Three identical wheels let a 45 g toy jet stand and roll on a floor or table. 300,000 are needed a year.

Measured from the axle:
- The floor is 6.5 mm below.
- The axle is a fixed, smooth steel pin, 1 mm in diameter.
- The wheel runs between two cheeks 2.8 mm apart.
- The nearest part overhead is 7.5 mm above.

The wheel must turn freely without oil, stay upright between the cheeks, and look like a light aircraft wheel. A hard landing puts 3 N on one wheel at any point of its rim. Every tenth of a gram counts.

PP runs dry on steel, so the wheel needs no bush and is one injection moulding, parted through the middle of the rim.

The floor distance sets the diameter at 13. The hub is 2.4 wide, which leaves 0.4 of side play between the cheeks, and its 1.2 bore runs free on the 1 mm pin. The hub is wider than the 1.6 rim, which keeps the wheel upright.

Four spokes, 0.9 × 1.2, replace a solid disc to save mass. One spoke under the full load sees 3 / 1.08 = 2.8 MPa. The worst case is a landing between spokes. There the rim, 0.9 thick, acts as a beam 8.6 long held at both ends: 3 × 8.6 / 8 = 3.2 N mm, or about 17 MPa with its rounded edges. PP yields near 30 MPa, so the rim has room but not much to give away.

CAD program (CadQuery, mm):

```python
"""Wheel, drawn lying flat: the axle runs along Z, and the origin is at the middle of the hub."""

import cadquery as cq

WHEEL_D, RIM_W, RIM_T, WHEEL_HUB_D, WHEEL_HUB_W, SPOKES, SPOKE_W, SPOKE_T = 13, 1.6, 0.9, 3.2, 2.4, 4, 0.9, 1.2
PIN_FREE = 1.2

rim = (
    cq.Workplane("XY")
    .cylinder(RIM_W, WHEEL_D / 2)
    .edges("%CIRCLE")
    .fillet(0.4)
    .faces(">Z")
    .workplane()
    .hole(WHEEL_D - 2 * RIM_T)
)

web_plane = cq.Workplane("XY", origin=(0, 0, -SPOKE_T / 2))
spokes = (
    web_plane
    .polarArray(WHEEL_D / 2, 0, 360, SPOKES)
    .rect(WHEEL_D - WHEEL_HUB_D / 2, SPOKE_W)
    .extrude(SPOKE_T)
)
windows = (
    web_plane
    .circle(WHEEL_D / 2 - RIM_T)
    .circle(WHEEL_HUB_D / 2)
    .extrude(SPOKE_T)
    .cut(spokes)
    .edges("|Z")
    .fillet(SPOKE_W / 2)
    .rotate((0, 0, 0), (0, 0, 1), 45)
)
web = web_plane.circle(WHEEL_D / 2 - RIM_T / 2).extrude(SPOKE_T).cut(windows)

wheel = (
    rim.union(web)
    .union(cq.Workplane("XY").cylinder(WHEEL_HUB_W, WHEEL_HUB_D / 2))
    .cut(cq.Workplane("XY").cylinder(WHEEL_HUB_W, PIN_FREE / 2))
)

result = wheel
```
